The touch terminal of a balance docks against the base's front wall or stands alone. This is its lower half. Measure ahead of that wall's widest line, which is 45.5 mm above the bench, and up from the bench, docked. Below that line the wall leans back 7 degrees.
- Top half: 206 x 130 mm, sloping 20 degrees from 76 mm up at the rear; four screws, 88 mm out, 40 and 91 mm down the slope.
- Steel dock plate under the floor, at 12 mm up: screws 14 mm out, 12 and 66 mm ahead.
- Two latches on seats 27 mm up: screws 32 and 44 mm out, 43 mm ahead. Their 9 mm high arms leave at the rear, 45 mm out, and their buttons at the sides, 26 mm ahead.
- Levelling wheels, 43 mm across, 90 mm out, 12 mm behind the line, up to 17 mm high.
- Cable 58.5 mm out on the right, seen from the front, 21 mm up; a USB socket in each side.
- Terminal weight 7 N. Alone, it stands on four rubber feet: two under the dock plate, and two, 12 mm across, stuck to this part's floor 72 mm out and 16 mm ahead.
- 3,000 a year.

So many seats and openings in one thin piece call for a moulding: ABS, with 2.5 mm walls and inner edges rounded by half that.

It is a tray, tilted 20 degrees under the screen, on a wedge with a flat floor at 12 mm for the dock plate. The wedge is about 185 mm wide at the rear and narrows forward. Its sides lean 3 degrees so that it leaves the mould. Slides form the openings for buttons, USB sockets, latches and cable. Those for the buttons also cut into the tray's underside on their way out, and leave its floor only 1.1 mm thick at the thinnest, in a strip 4 mm wide on each side.

Hollows 47 mm across clear the wheels by 2 mm all round. Their ceiling is at 18 mm, 1 mm above a wheel wound right up; at 17 mm the wheel would touch it. The rear face follows the base 0.35 mm away at its widest line. Lower down the base leans back, so two short pins, 50 mm out and 18 mm up, bridge the gap and give the terminal a firm stop.

Plate and latch screws bite into bosses 6.5 and 6 mm across, with 2.3 mm bores. Docked, the weight passes through the floor straight into the plate; alone, the terminal rests on the feet under floor and plate.

The part in build123d (millimetres):

```python
"""Bottom shell, as docked: z is up from the bench, x to the right seen from the front, and -y ahead. The base wall's widest line is at y = -124."""

from functools import cache
from math import radians, tan
from build123d import *

SIDES = (-1, 1)
CUT = Mode.SUBTRACT


def pairs(x, *ys):
    return [(s * x, y) for y in ys for s in SIDES]


DRAFT = 2
LEAN = 7
BOTTOM = 12
SEAM = 45.5
TOP = 76
FRONT = -124
WHEELS = pairs(90, -112)
WHEEL_D = 43
WHEEL_Z = 7
WHEEL_H = 8
LEVEL = 2
RECESS = WHEEL_Z + WHEEL_H + LEVEL + 1  # 1 mm above a wheel wound right up
TILT, SHELL, DOCK_GAP = 20, 2.5, 0.35
DOCK_Y = FRONT - DOCK_GAP
SCREEN = Pos(0, DOCK_Y + (TOP - SEAM) * tan(radians(LEAN)), TOP) * Rot(TILT, 0, 0)
TERMINAL_L = 130
SKIRT = 10
TRAY = 27
EYES = pairs(88, -65)
SHELL_SCREWS = pairs(88, -40, -91)
CABLE_X = 58.5
CABLE_Z = 21
PLATE_SCREWS = pairs(14, -136, -190)
LATCH_X, LATCH_T, LATCH_Z, LATCH_H, BUTTON_Y, LATCH_ROOT, LATCH_SCREWS = 45, 3, 27, 9, -150, -167, (32, 44)


def block(x0, x1, y0, y1, z0, z1, mode=Mode.ADD):
    with Locations(((x0 + x1) / 2, (y0 + y1) / 2, (z0 + z1) / 2)):
        Box(abs(x1 - x0), abs(y1 - y0), abs(z1 - z0), mode=mode)


def posts(points, d, z0, z1, draft=0, mode=Mode.ADD, on=Plane.XY):
    """Bosses or holes, d across at z0, that widen by their draft toward z1."""
    h = abs(z1 - z0)
    with Locations(*[on.location * Pos(*p, (z0 + z1) / 2) * Rot(180 * (z1 < z0), 0, 0) for p in points]):
        if draft:
            Cone(d / 2, d / 2 + h * tan(radians(draft)), h, mode=mode)
        else:
            Cylinder(d / 2, h, mode=mode)


def holes(points, d, z0, z1, draft=0, on=Plane.XY):
    posts(points, d, z0, z1, draft, CUT, on)


def tapered(plan, z0, z1, draft, inset=0, edge=0):
    """The outline plan(inset) at z0, leaning in by its draft toward z1, where its edge may be rounded."""
    with BuildPart() as body:
        loft([Pos(0, 0, z0) * plan(inset), Pos(0, 0, z1) * plan(inset + abs(z1 - z0) * tan(radians(draft)))], ruled=True)
        if edge:
            fillet(body.edges().group_by(Axis.Z, reverse=z1 > z0)[0], edge)
    return body.part


def outline(points):
    def plan(inset):
        with BuildSketch() as sketch:
            Polygon(*points, align=None)
            if inset:
                offset(amount=-inset, kind=Kind.INTERSECTION)
        return sketch.sketch
    return plan


def across(points, half=150):
    """A side view (y, z), drawn out to both sides."""
    with BuildPart() as prism:
        with BuildSketch(Plane.YZ):
            Polygon(*points, align=None)
        extrude(amount=half, both=True)
    return prism.part


def both(points):
    return points + [(-x, y) for x, y in reversed(points)]


def terminal_plan(inset, length=TERMINAL_L, rounded=True):
    with BuildSketch() as plan:
        with BuildLine():
            for s in SIDES:
                ThreePointArc((s * 97.5, 5), (s * 101.7, -60), (s * 103, 8 - length))
            ThreePointArc((-103, 8 - length), (0, -length), (103, 8 - length))
            Line((-97.5, 5), (97.5, 5))
        make_face()
        if inset:
            offset(amount=-inset, kind=Kind.INTERSECTION)
        if rounded:
            fillet(plan.vertices(), max(3 - inset, 1))
    return plan.sketch


def dock_face(wall=0):
    """All that lies behind the terminal's back, which follows the base."""
    y = DOCK_Y - wall
    return across([(y - 1, 0), (0, 0), (0, 2 * SEAM), (y + SEAM * tan(radians(LEAN)), 2 * SEAM), (y, SEAM)])


def wedge_body(wall):
    heel = 94.5 - 0.6 * wall
    with BuildPart() as wedge:
        add(tapered(outline(both([(37, -207), (heel, -129 - 0.8 * wall), (heel, -115)])), 55, BOTTOM + wall, 3, wall))
        add(dock_face(wall), mode=CUT)
        holes(WHEELS, WHEEL_D + 4 + 2 * wall, RECESS + wall, BOTTOM - 1, 5)
        if wall:
            fillet(wedge.edges() - wedge.edges().group_by(Axis.Z)[-1], wall / 2)
        split(bisect_by=Plane(SCREEN).offset(1.5 * wall - TRAY + 1), keep=Keep.BOTTOM)
    return wedge.part


def tray_body(wall):
    inset = SHELL + 0.4 + wall
    with BuildPart() as tray:
        loft([Pos(0, 0, z) * terminal_plan(inset + lean, length, rounded=not wall)
              for z, lean, length in ((2 - SKIRT, 0, TERMINAL_L), (wall / 2 - 12, 0.15, TERMINAL_L), (wall - TRAY, 1, 104 + 0.7 * wall))], ruled=True)
        add(dock_face(wall).moved(SCREEN.inverse()), mode=CUT)
        if wall:
            fillet(tray.edges() - tray.edges().group_by(Axis.Z)[-1], wall / 2)
    return SCREEN * tray.part


@cache
def stand_body(wall):
    """The bottom shell's outside, or what lies a wall inside it: a tray on a wedge."""
    with BuildPart() as body:
        add(wedge_body(wall))
        add(tray_body(wall))
        if not wall:
            fillet(body.edges(Select.NEW).sort_by(SortBy.LENGTH)[-2:], SHELL / 2)  # along the wedge's flanks
    return body.part


def side_openings(side):
    """For a release button and a USB-A socket"""
    with BuildPart() as openings:
        block(side * 60, side * 150, BUTTON_Y - 4.8, BUTTON_Y + 6, LATCH_Z - 0.3, LATCH_Z + LATCH_H + 0.3)
        with Locations(SCREEN * Pos(side * 120, EYES[0][1], -13)):
            Box(60, 16.5, 12)
    return openings.part


def rear_openings():
    """For the cable and the latches"""
    with BuildPart() as openings:
        posts([(CABLE_X, CABLE_Z)], 8, 4 - DOCK_Y, -DOCK_Y - 1, 0.5, on=Plane.XZ)
        for s in SIDES:
            block(s * 26, s * (LATCH_X + LATCH_T + 0.5), DOCK_Y - 4, DOCK_Y + 1, LATCH_Z - 0.5, LATCH_Z + LATCH_H + 0.5)
    return openings.part


seats, heel = [p for x in LATCH_SCREWS for p in pairs(x, LATCH_ROOT)], BOTTOM + 6
with BuildPart() as shell:
    add(stand_body(0))
    add(stand_body(SHELL), mode=CUT)
    posts(pairs(50, heel), 3.5, -FRONT - (SEAM - heel - 2) * tan(radians(LEAN)), 2 - DOCK_Y, DRAFT, on=Plane.XZ)  # heels
    posts(seats, 6, LATCH_Z, BOTTOM + 1, 0.7)
    holes(seats, 2.3, LATCH_Z, BOTTOM + SHELL, -0.55)
    posts(PLATE_SCREWS, 6.5, BOTTOM + 9, BOTTOM + 1, 1)
    holes(PLATE_SCREWS, 2.3, BOTTOM, BOTTOM + 7.2, -0.55)
    holes([tuple((SCREEN * Pos(x, y, SHELL / 2 - TRAY)).position)[:2] for x, y in SHELL_SCREWS], 4.1, 0, SEAM)
    add([rear_openings(), side_openings(-1), side_openings(1)], mode=CUT)

result = shell.part
```
